- Job: a fingertip grip that draws back the sprung bolt of a drone's battery hatch.
- Datum: centre of the pocket in the bolt's top face, bolt shut. The pocket is 4.2 mm long, 3.2 wide and 3.8 deep; the knob is fixed in it for good.
- The hatch's outer skin lies 2.8 to 2.9 mm above the bolt's top face. Its slot is 3.6 mm wide and runs from 2 mm behind the datum to 9 mm ahead.
- The bolt slides 7 mm forward to open. The knob must stop it at both ends of the slot.
- Spring force: 3.4 N shut, 7.4 N open. Allow for a 30 N push by a thumb.
- Room: raised beads lie 6.9 mm to each side, and the hatch ends 9 mm behind the datum.
- Outdoors, -20 to 40 °C.
- 60 a year.

The knob has to pass a narrow slot, stop the bolt and still give a finger something to push.

Its stem is 4 x 3 mm. That leaves 0.1 mm round it in the pocket for glue, and 0.3 mm on each side in the slot. Being 4 mm long in an 11 mm slot, it stops the bolt after exactly 7 mm.

The head is an 11 x 7 mm oval, 2.2 mm thick, with a 0.8 mm chamfer for the fingertip. It stands about 0.4 mm above the skin, so it doesn't rub, and stays inside the beads throughout its travel.

A 30 N push acts about 4.4 mm above the bolt. Over the stem's 8 mm³ that is 30 x 4.4/8 = 17 MPa, which PA12 bears. It is printed in nylon powder lying on its side, so the layers run along the stem and don't part under that bending.

CAD program (build123d, mm):

```python
"""Hatch knob, drawn in the drone's axes with the bolt shut: x forward, z up.

The brief's datum, the centre of the pocket in the bolt's top face, lies at (24, 0, 30.8).
The pod is the drone's body; the hatch's outer skin is part of its surface.
"""

import math
from build123d import *

POD = [(-258, 16.5, 2.5, -30.5, -14, 2.0, 2.0), (-232, 22, 10.5, -37, -14, 2.2, 2.1), (-190, 31, 18, -45, -15, 2.5, 2.3),
       (-140, 41, 24, -52, -16, 2.8, 2.5), (-57, 55, 30.5, -61, -18, 3.0, 2.7), (17, 60.5, 33.5, -65, -18, 2.8, 2.7),
       (75, 61.5, 33.5, -65, -18, 2.7, 2.7), (132, 59.5, 32.5, -61, -16, 2.6, 2.7), (188, 54, 27, -52, -13, 2.5, 2.6),
       (231, 46, 20, -41.5, -11, 2.4, 2.5), (256, 38, 14.5, -34.5, -10, 2.3, 2.3), (275, 28, 8, -27.5, -10, 2.2, 2.1),
       (286, 19, 3, -22.5, -10, 2.0, 2.0), (291, 12, -1, -19, -10, 2.0, 2.0)]


def through(rows, x):
    """The row at x on smooth curves through the given rows."""
    k = max(i for i in range(len(rows) - 1) if i == 0 or (x - rows[i][0]) * (rows[1][0] - rows[0][0]) >= 0)

    def slope(i, j):
        a, b, c = rows[max(i - 1, 0)], rows[i], rows[min(i + 1, len(rows) - 1)]
        if a is b or b is c:
            return (c[j] - a[j]) / (c[0] - a[0])
        before, after = b[0] - a[0], c[0] - b[0]
        return ((b[j] - a[j]) / before * after + (c[j] - b[j]) / after * before) / (before + after)

    h = rows[k + 1][0] - rows[k][0]
    t = (x - rows[k][0]) / h
    return [(1 + 2 * t) * (1 - t) ** 2 * rows[k][j] + t * (1 - t) ** 2 * h * slope(k, j)
            + t * t * (3 - 2 * t) * rows[k + 1][j] + t * t * (t - 1) * h * slope(k + 1, j) for j in range(len(rows[0]))]


def pod_at(x, wall=0):
    """The pod's station at x, `wall` under its skin."""
    row, a, b = through(POD, x), through(POD, x - 0.5), through(POD, x + 0.5)
    return [x, *(row[j] + way * wall * math.hypot(1, b[j] - a[j]) for j, way in ((1, -1), (2, -1), (3, 1))), *row[4:]]


def pod_z(x, y, side, wall=0):
    _, half, top, bottom, mid, above, below = pod_at(x, wall)
    high, n = (top - mid, above) if side > 0 else (bottom - mid, below)
    return mid + high * (1 - (abs(y) / half) ** n) ** (1 / n)


FAR = 700                        # beyond every piece


def block(x=(-FAR, FAR), y=(-FAR, FAR), z=(-FAR, FAR)):
    return Solid.make_box(*(max(r) - min(r) for r in (x, y, z)), Plane((min(x), min(y), min(z))))


def about(middle, width):
    return middle - width / 2, middle + width / 2


BOLT_Z = 28.3
BOLT_HIGH = 5
BOLT_TRAVEL = 7
KNOB_X, KNOB, KNOB_STEM = 24, (11, 7, 2.2), (4, 3)

low, skin = BOLT_Z - BOLT_HIGH / 2 + 1.2, pod_z(KNOB_X + BOLT_TRAVEL, 0, 1) + 0.4
with BuildPart() as piece:
    with BuildSketch(Plane((KNOB_X, 0, skin))):
        SlotOverall(*KNOB[:2])
    extrude(amount=KNOB[2])
    chamfer(piece.edges().group_by(Axis.Z)[-1], 0.8)
    add(block(about(KNOB_X, KNOB_STEM[0]), about(0, KNOB_STEM[1]), (low, skin)))

result = piece.part
```
